On each side of a robot's hollow ABS head a round ear closes a 60 mm hole and holds a small loudspeaker that talks to restaurant guests. Around the hole the head has a flat face, which reaches about 34 mm from the hole's axis above and below, 37 ahead and 33 behind. The head's front and back halves meet on that axis; the ear is bonded to the front half only, as the back half unscrews and slides off backward. The speaker is 28 mm across and 5 high with a 23.5 mm cone and a 14 mm magnet, faces outward on the same axis, and gets its cord from inside the head. The ear sees only wiping and the odd knock, must match the head's paint, and is made 400 times a year.

At 400 a year a round piece comes off the lathe without a mould. ABS takes the same adhesive and paint as the head.

A spigot 59.6 mm across and 6 long centres the cap in the 60 mm hole. The 66 mm flange above it covers the hole's edge by 3 mm all round. Two tiers rise to 21 mm, and their outer edges are rounded to 5 mm, so that a cloth doesn't catch. Nor can it catch under the flange's rim, which stays on the head's flat face all round. The rim of a 76 mm flange would reach past the flat by 4 mm above and below, 1 ahead and 5 behind, and stand up to about 1.5 mm off the head there.

The speaker drops into a 28.2 mm bore from inside and is glued against a ledge 12 mm above the flange's face. A 24 mm recess in front of it, turned flat and 3 mm deep, gives the whole cone room to move and leaves the speaker's rim 2 mm of ledge. With a 20 mm recess the ledge would lie close over the cone's edge by 1.8 mm all round, where it can touch and buzz. A 24 mm drill sunk only to its point would clear that edge by just 0.15 mm, so the recess is bored with a straight wall. Seven 3.5 mm holes, one in the middle and six on a circle of 12 mm, let the sound out through the top.

CAD program (FreeCAD, mm):

```python
"""Ear cap."""

import math

import FreeCAD as App
import Part
from FreeCAD import Vector

EAR_TIERS, EAR_SPIGOT, EAR_BORE, EAR_RECESS = ((33, 32, 12), (26, 22, 21)), (59.6, 6), (28.2, 18), (24, 3)  # tier: radius at root and crest, height; recess: flat, clear of the speaker's cone
EAR_VENTS = (3.5, 6)


def ear_vents():
    angles = [math.radians(60 * i) for i in range(6)]
    return [(0, 0), *((EAR_VENTS[1] * math.cos(a), EAR_VENTS[1] * math.sin(a)) for a in angles)]


def ear_body():
    (root, crest, step), (top_root, top_crest, top) = EAR_TIERS
    spigot = Part.makeCylinder(EAR_SPIGOT[0] / 2, EAR_SPIGOT[1], Vector(0, 0, -EAR_SPIGOT[1]))
    rim = Part.makeCylinder(root, 1.5)
    lower = Part.makeCone(root, crest, step - 1.5, Vector(0, 0, 1.5))
    upper = Part.makeCone(top_root, top_crest, top - step, Vector(0, 0, step))
    body = spigot.multiFuse([rim, lower, upper]).removeSplitter()
    crests = [e for e in body.Edges if isinstance(e.Curve, Part.Circle) and round(e.Curve.Radius) in (crest, top_crest)]
    return body.makeFillet(5, crests)


top = EAR_TIERS[1][2]
part = ear_body()
floor, r = EAR_BORE[1] - EAR_SPIGOT[1], EAR_BORE[0] / 2  # the speaker's seat
part = part.cut(Part.makeCylinder(r, EAR_BORE[1], Vector(0, 0, -EAR_SPIGOT[1])))
part = part.cut(Part.makeCylinder(EAR_RECESS[0] / 2, EAR_RECESS[1], Vector(0, 0, floor)))
for x, y in ear_vents():
    part = part.cut(Part.makeCylinder(EAR_VENTS[0] / 2, top, Vector(x, y, 0)))

result = part
Part.show(result)
```
